An outdoor actuator's gearbox has to keep out dust and splashed water (IP54) where its cover meets the body, metal to metal except over an 8 mm wide rubber cable boot. The cover has a groove 1.4 mm deep and 1.4 mm wide at the mouth, with 1.5° of draft on each wall, and this part fills it.

The groove's inner wall follows the edge of the gear room. From the spindle axis, that edge runs 17.6 mm to each side, 17.9 mm above, and round a 17.6 mm radius centred 36 mm below. It passes inside three cover screws at (±15.5, 15.5) and (0, −52), 3.4 mm from their centres; their holes in the cover are 4.3 mm. A full pull on the actuator may open the joint by about 0.1 mm. Inside is PAO grease, at −20 to +45 °C. We need 20,000 a year.

The joint may open 0.1 mm, so a thin flat gasket has too little squeeze to give. I make a tall, narrow loop instead, 0.9 mm wide and 1.8 mm high. Closing the cover presses it to 1.4 mm, and 0.3 mm of squeeze is left when the joint lifts.

Rubber needs somewhere to go: 0.9 × 1.8 = 1.62 mm² in a groove of about 1.91 mm² fills 85%. The loop follows the groove's inner wall, which keeps its outer side 2.5 mm from the screw centres, clear of the 2.15 mm radius of their holes, until the cover closes. Pressed to 1.4 mm, the rubber spreads to about 1.2 mm wide and comes right up to the edges of the holes, which cut 0.15 mm into the groove's outer side. It still lies between them and the gear room, so the holes stay outside the sealed room.

NBR suits the grease. The loop is pressed in a mould that parts half way up its sides, so no flash lies on either sealing face.

The model, in build123d:

```python
"""Cover gasket. It clings to the inner wall of the cover's groove, and stands 0.4 proud until the cover meets the body."""

import math
from build123d import *

CUT = Mode.SUBTRACT


def pair(*points):
    """Each point and its mirror image across the middle plane."""
    return [(side * y, z) for y, z in points for side in (1, -1)]


ROOT = 0.5
MOTOR_DROP = 36
BOX_HALF = 20
BOX_TOP = 20.3
BOX_CORNER = 5
BOX_WALL = 2.4
COVER_SCREWS = [*pair((15.5, 15.5)), (0, -52)]
BODY_BOSS_D = 6.8
COVER_GASKET = (0.9, 1.8)


def prism(sketch, z0, z1, angle=0):
    """The sketch, drawn from z0 to z1, and narrowing by a draft angle on the way."""
    solids = [Solid.extrude(face.moved(Pos(Z=z0)), (0, 0, z1 - z0)) for face in sketch.faces()]
    if angle:
        neutral = Plane((0, 0, z0), z_dir=(0, 0, z1 - z0))
        solids = [solid.draft([face for face in solid.faces() if face.bounding_box().size.Z > 1e-3], neutral, angle) for solid in solids]
    return Part(solids)


def rounded(sketch, radius):
    """The sketch with a radius at every corner."""
    def sharp(vertex):
        a, b = (edge.tangent_at(Vector(vertex)) for edge in sketch.edges() if edge.distance_to(vertex) < 1e-5)
        return abs(a.dot(b)) < 0.999

    plate, corners = prism(sketch, 0, -1), [vertex for vertex in sketch.vertices() if sharp(vertex)]
    uprights = [edge for edge in plate.edges().filter_by(Axis.Z) if any(edge.distance_to(corner) < 1e-5 for corner in corners)]
    rim = plate.fillet(radius, uprights).faces().sort_by(Axis.Z)[-1].outer_wire().edges()
    with BuildSketch() as outline:
        with BuildLine():
            for edge in rim:
                Line(edge @ 0, edge @ 1) if edge.geom_type == GeomType.LINE else ThreePointArc(edge @ 0, edge @ 0.5, edge @ 1)
        make_face()
    return outline.sketch


def box_outline(inset=0):
    half = BOX_HALF - inset
    with BuildSketch() as sketch:
        with BuildLine():
            Polyline((half, -MOTOR_DROP), (half, BOX_TOP - inset), (-half, BOX_TOP - inset), (-half, -MOTOR_DROP))
            ThreePointArc((-half, -MOTOR_DROP), (0, -MOTOR_DROP - half), (half, -MOTOR_DROP))
        make_face()
        fillet(sketch.vertices().group_by(Axis.Y)[-1], max(BOX_CORNER - inset, ROOT))
    return sketch.sketch


def box_room(inset, boss_d):
    """The inside of the gearbox, which passes round the three screws."""
    with BuildSketch() as sketch:
        add(box_outline(inset))
        for y, z in COVER_SCREWS:
            add(screw_nook(boss_d, y, z), mode=CUT)
    return rounded(sketch.sketch, 1)


def screw_nook(d, y, z):
    """A circle about a cover screw, run out to the nearest walls."""
    with BuildSketch() as sketch:
        with Locations((y + math.copysign(d / 2, y), z + d / 2) if y else (0, z - d / 2)):
            RectangleRounded(2 * d, 2 * d, d / 2) if y else SlotOverall(2 * d, d, rotation=90)
    return sketch.sketch


def rim_band(width):
    """A band along the inner edge of the body's rim. It passes inside the screws, so that their holes stay out of the sealed room."""
    return box_room(BOX_WALL - width, BODY_BOSS_D - 2 * width) - box_room(BOX_WALL, BODY_BOSS_D)


with BuildPart() as part:
    extrude(rim_band(COVER_GASKET[0]), COVER_GASKET[1])

result = part.part
```
